Inside a small 24 V motor, winding ends have to be soldered to the supply leads, and this terminal holds them together. Three join one 1.18 mm winding wire to one stranded AWG14 conductor each; the fourth joins three winding wires and has no lead. Current is 10 A continuous and 20 A for ten seconds.

Each stands in a pocket of a glass-filled nylon part, 0.98 × 3.4 mm and 2.6 mm deep. Measure from the pocket's floor: the pocket's rim is at 2.6 mm and a metal wall lies at 9.1 mm. The nearest terminals stand 7.4 mm apart, side by side. The part must stay put while it is soldered and while the motor vibrates, at up to 100 °C. With four to a motor, that is 40,000 a year.

A flat fork needs no bending: one stroke blanks it from 1 mm copper strip, and tin plating helps the solder.

The leg goes into the pocket and holds by barbs 3.6 mm across. The pocket is 3.4 mm, so they bite 0.1 mm a side; the rest of the leg is 3 mm wide, and its 1 mm thickness is a light press in the 0.98 mm pocket. Shoulders on the 5 mm wide head stop on the pocket's rim. Neighbouring heads stay about 2.4 mm apart.

The fork's gap is 2 mm, enough for the AWG14 strands, between prongs 1.5 mm wide. It is 3.5 mm deep, which three winding wires one above another just fill. The wires touch each other in the solder, so the copper mainly holds them. At 7 mm overall the prongs end 2.1 mm short of the metal wall.

CAD program (CadQuery, mm):

```python
"""Terminal."""

import cadquery as cq

TERMINAL_THICK, TERMINAL_LEG, TERMINAL_HEAD, TERMINAL_FORK = 1, 3.6, 5, 2
TERMINAL_SEAT = 2.6
TERMINAL_LENGTH = 7
BARB = 0.3


def terminal_corners():
    leg, head, fork = TERMINAL_LEG / 2, TERMINAL_HEAD / 2, TERMINAL_FORK / 2
    barb = [(leg - BARB, 0), (leg, 1), (leg, 1.5), (leg - BARB, 1.5), (leg - BARB, TERMINAL_SEAT)]
    side = [*barb, (head, TERMINAL_SEAT), (head, TERMINAL_LENGTH), (fork, TERMINAL_LENGTH), (fork, TERMINAL_SEAT + 0.9)]
    return side + [(-x, y) for x, y in side][::-1]


terminal = cq.Workplane("XY").polyline(terminal_corners()).close().extrude(TERMINAL_THICK)

result = terminal
```
